A lineman parks spare tools on the side of his robot, and this part holds one of them. Distances run outward from the box wall. A block carries the part: its flat top reaches from 9 to 48 mm and is 170 mm long, with two M6 threads 28 mm out and 80 mm apart. The lid's edge stands out 6.7 mm.

The tool has a Ø72 mm stem under a 116 × 96 mm flange, with 41 mm of free stem below the flange. Four M5 screw heads stand 5 mm down from the flange: 43 mm either way from the stem's axis along the 116 mm side, and 30 mm to one side of it and 12 mm to the other along the 96 mm side. It is pushed in from outside and must not shake out on the road. Use the rubber bumpers we stock: Ø30 mm, 8 mm high, for an 8 mm hole.

Someone will lean on it with 200 N, 151 mm from the wall and 49 mm off its centreline. It must not conduct, and it stays out in rain. Make 120 a year, two per robot.

The fork is milled from 14 mm plate of UV-stabilised acetal, which insulates, takes up little water and needs no paint. With the 8 mm bumpers on top it takes 22 mm of the 41 mm free stem.

A 76 mm slot gives the Ø72 stem 2 mm on each side. Four bumpers stand 50 mm apart along the slot and 98 mm across it, so each pair leaves a 68 mm throat. The stem squeezes past the first pair and nests between all four, while its flange rests on them. The tool goes in with the flange's 116 mm side along the slot, where the screw heads miss the rubber by 7 mm; turned a quarter, they would stand on it.

The bumpers alone would not surely keep a tool in on the road. The stem can slide 11 mm outward from the middle before it meets the outer pair, and then only 2 mm of rubber on each side holds it. So each prong has a 6 mm hole, 152 mm from the wall and 56 mm off the centreline, for a polyester cord. The lineman ties it across the mouth before he drives off, close under the fork, where 19 mm of the stem is still free.

The prongs are 37 mm wide. With 200 N on one of them, the weakest section is at the inner bumper hole: 200 N × 71 mm over 34 × 14 mm gives about 13 MPa. Radii of 30 mm at the slot's end avoid a sharp corner there. The fork starts 9 mm from the wall, clear of the lid. Two countersunk M6 screws keep its top flat.

The part in OpenSCAD (millimetres):

```openscad
// Rest fork. x = 0 is the box wall, and the fork runs out towards -x; z = 0 is its underside.

$fn = 96;
eps = 0.01;

// M6
CLEARANCE = 6.6;
SUNK_HEAD = 13.4;

FORK_LENGTH = 151;
FORK_WIDTH = 150;
FORK_T = 14;
FORK_SLOT = 76;
LID_ROOM = 9;

function grid(w, h) = [for (x = [-w / 2, w / 2], y = [-h / 2, h / 2]) [x, y]];

FORK_SCREWS = [for (y = [-40, 40]) [-28, y]];
FORK_CENTRE = -LID_ROOM - FORK_LENGTH + 55;
FORK_PADS = [for (p = grid(50, 98)) [FORK_CENTRE + p.x, p.y]];  // a parked tool's stem squeezes past the first two bumpers and nests between the four
FORK_TIES = [for (y = [-56, 56]) [FORK_CENTRE - 47, y]];  // a cord tied across the mouth keeps the stem in on the road

tip = -LID_ROOM - FORK_LENGTH;
root = -LID_ROOM;
side = FORK_WIDTH / 2;
slot = FORK_SLOT / 2;

// Outline with corner radii: the slot takes a parked tool's stem.
fork_corners = [
    [tip, -side, 12],
    [root, -side, 3],
    [root, side, 3],
    [tip, side, 12],
    [tip, slot, 12],
    [FORK_CENTRE + slot, slot, 30],
    [FORK_CENTRE + slot, -slot, 30],
    [tip, -slot, 12]
];

function xy(c) = [c.x, c.y];
function unit(v) = v / norm(v);

// Arc in a square corner p, from the side towards a to the side towards b.
function corner_arc(p, a, b, r) =
    let (u = unit(a - p), v = unit(b - p), steps = $fn / 4)
    [for (i = [0 : steps])
        let (t = 90 * i / steps)
        p + r * (u * (1 - sin(t)) + v * (1 - cos(t)))];

module rounded_polygon(corners) {
    n = len(corners);
    polygon([
        for (i = [0 : n - 1])
            each corner_arc(
                xy(corners[i]),
                xy(corners[(i + n - 1) % n]),
                xy(corners[(i + 1) % n]),
                corners[i][2]
            )
    ]);
}

module holes(places, d) {
    for (p = places)
        translate([p.x, p.y, -eps])
            cylinder(d = d, h = FORK_T + 2 * eps);
}

module countersunk(places) {
    holes(places, CLEARANCE);
    for (p = places)
        translate([p.x, p.y, FORK_T + 0.5 - SUNK_HEAD / 2])
            cylinder(r1 = 0.5, r2 = SUNK_HEAD / 2 + 0.5, h = SUNK_HEAD / 2);
}

module fork() {
    difference() {
        linear_extrude(FORK_T)
            rounded_polygon(fork_corners);
        countersunk(FORK_SCREWS);
        holes(FORK_PADS, 8);
        holes(FORK_TIES, 6);
    }
}

fork();
```
